Design the short shaft that takes the crank's torque into a switch's moulded rotor. Its worst torque is 27 N·m, when the contacts have welded.

Distances run outward from the outer face of a housing wall. The wall is 6 mm thick with a 24 mm bore, in which the shaft turns. Inside it, the rotor ends in four face claws with equal gaps, 23.7 mm over the outside and 8 mm inside; their roots are at −6.2 mm and tips at −2.9 mm. On the axis, a loose 3 mm insulating peg stands out of the rotor, level with the claws' tips; the shaft must clear it and keep it from sliding out. Outside come a cam, 11.5 mm thick with a 12.1 mm square bore, starting at 0.2 mm, and a crank hub with a 12.2 mm square socket, 8.6 mm long. Seen from outside, the flats of both squares face 31° clockwise from the middles of the rotor's claws. A 5 mm crank arm must be drawn by an M5 × 16 countersunk screw hard against the shaft's end at 20.5 mm. Live metal begins at −14.5 mm; keep 8 mm from it. 20,000 a year.

Claws at one end and a square at the other would need much milling. Sintering presses both in one stroke, as every side is parallel to the axis; only the screw hole is drilled and tapped afterwards.

The journal is 23.7 mm in diameter and 2.7 mm long, and its outer face forms the cam's shoulder. Four claws, 3.3 mm long, mesh with the rotor's over 2.9 mm. If all four share the load, they press on the moulding with 27,000 / (4 × 2.9 × 62) = 38 MPa. They stop 8.7 mm short of live metal. Their 8 mm bore clears the peg, and the journal's inner face, 0.4 mm beyond the peg's end, keeps it in.

The 12 mm square is 20.3 mm long, with 1.5 mm corner radii, and carries both cam and hub. Its torsional stress is about 27,000 / (0.208 × 12³) = 75 MPa. The M5 thread is 13 mm deep, enough for the 11 mm of screw that passes the arm, so the arm seats steel on steel.

CAD program (FreeCAD, mm):

```python
"""Drive shaft. Its journal runs in the housing wall, and its claws drive the rotor's drums.
z runs outward from the square's shoulder, which lies 0.2 mm outside the wall's outer face."""

from math import cos, radians, sin

import FreeCAD as App
import Part
from FreeCAD import Vector

PLAY, RUNNING = 0.2, 0.3
POLE_PITCH = 40
BARRIER = 6
BLADE_ON = 105
JOURNAL_D = 24
DRUM_END, JOURNAL_L = (POLE_PITCH - BARRIER) / 2 - PLAY, 2.7
CLAWS, CLAW_L, CLAW_BORE, CLAW_PLAY = 4, 3.3, 8, 0.08  # face claws couple shaft and drums
SQUARE = 12
DETENT_ANGLE = 74
LINK_X = 97
ARM_T = 5
FORK_W = 16
ARM_X = LINK_X - FORK_W / 2 - 0.5 - ARM_T
SHAFT_X = 2 * POLE_PITCH - DRUM_END  # the shoulder of the drive shaft's square
SQUARE_L = ARM_X - SHAFT_X  # the screw draws the arm onto its end, steel on steel
SCREW_D = 5
TAP_DRILL, TAP_DEPTH, DRILL_DEPTH = 4.2, 13, 16
ORIGIN, UP, DOWN = Vector(0, 0, 0), Vector(0, 0, 1), Vector(0, 0, -1)


def polar(radius, angle):
    return Vector(radius * cos(radians(angle)), radius * sin(radians(angle)), 0)


def square(play=0):
    """The drive shaft's square, which carries cam and hub."""
    side = SQUARE + play
    bar = Part.makeBox(side, side, SQUARE_L, Vector(-side / 2, -side / 2, 0))
    corners = [e for e in bar.Edges if e.BoundBox.ZLength > SQUARE_L / 2]
    return bar.makeFillet(1.5, corners)


def claws(step=0):
    """A ring of face claws; with step 1, the ring that meshes with it."""
    half = 90 / CLAWS
    apex = Vector(CLAW_PLAY / 2 / sin(radians(half)), 0, 0)
    points = [apex, apex + polar(JOURNAL_D, -half), apex + polar(JOURNAL_D, half), apex]
    wedge = Part.Face(Part.makePolygon(points)).extrude(Vector(0, 0, CLAW_L))
    wedges = [wedge.rotated(ORIGIN, UP, 2 * half * step + i * 360 / CLAWS) for i in range(CLAWS)]
    ring = Part.makeCylinder((JOURNAL_D - RUNNING - PLAY * step) / 2, CLAW_L)
    ring = ring.cut(Part.makeCylinder(CLAW_BORE / 2, CLAW_L))
    return ring.common(Part.makeCompound(wedges))


part = Part.makeCylinder((JOURNAL_D - RUNNING) / 2, JOURNAL_L, Vector(0, 0, -JOURNAL_L))

ring = claws().rotated(ORIGIN, UP, BLADE_ON + 180 / CLAWS)
ring.translate(Vector(0, 0, -JOURNAL_L - CLAW_L))
part = part.multiFuse([ring, square().rotated(ORIGIN, UP, DETENT_ANGLE)]).removeSplitter()

end = Vector(0, 0, SQUARE_L)
part = part.cut(Part.makeCylinder(SCREW_D / 2, TAP_DEPTH, end, DOWN))
part = part.cut(Part.makeCylinder(TAP_DRILL / 2, DRILL_DEPTH, end, DOWN))

result = part
Part.show(result)
```
